An incubator door is made of two sheet-steel pans, one inside the other, with a double-glazed window in the middle. Fill the hollow round the window with insulation.

Datum: the window's centre. The door is 696 wide and reaches from 396 above to 395 below. Between the two pans there are 45.7 mm. The outer pan's top and bottom bends have a 12 mm inside radius, and screw tips reach 10 mm in from the sides. The glass is 530 × 658 with 43 mm corners and must not be touched, as it moves on soft tape.

The chamber side reaches 80 °C, the other side is at room temperature. The door gets slammed. 600 a year.

A flat ring of rigid PIR foam board suits this, routed in one setting and glued to the outer pan so that slamming can't shift it. Poured foam would press on the glass and bow the pans.

The board is 40 thick in a hollow of 45.7, which leaves room for glue and for pans that aren't quite flat. Its outline is 666 × 761, 15 in from the door's edges. That clears the 12 mm bends and the screw tips, so the corners can stay square.

The opening is 536 × 664 with 46 mm corners, 3 mm clear of the glass all round. What is left is 65 wide at the sides and about 48 above and below. At 0.025 W/mK this 0.15 m² passes some 6 W at 60 K; the window loses far more.

The part in CadQuery (millimetres):

```python
"""Door insulation. The origin is 684 below the window's centre; y runs up, and the face at z = 40 is glued to the outer pan."""

import cadquery as cq

HALF = 348
FLOOR_SLAB = 40
DOOR_Z = (289, 1080)
WINDOW, WINDOW_Z, WINDOW_R = (494, 622), 684, 25
PANE_LAP = 18


def window(grow):
    return (
        cq.Workplane("XY", origin=(0, WINDOW_Z, 0))
        .rect(WINDOW[0] + 2 * grow, WINDOW[1] + 2 * grow)
        .extrude(FLOOR_SLAB)
        .edges("|Z")
        .fillet(WINDOW_R + grow)
    )


slab = (
    cq.Workplane("XY", origin=(0, sum(DOOR_Z) / 2, 0))
    .rect(2 * HALF - 30, DOOR_Z[1] - DOOR_Z[0] - 30)
    .extrude(FLOOR_SLAB)
    .cut(window(PANE_LAP + 3))
)

result = slab
```
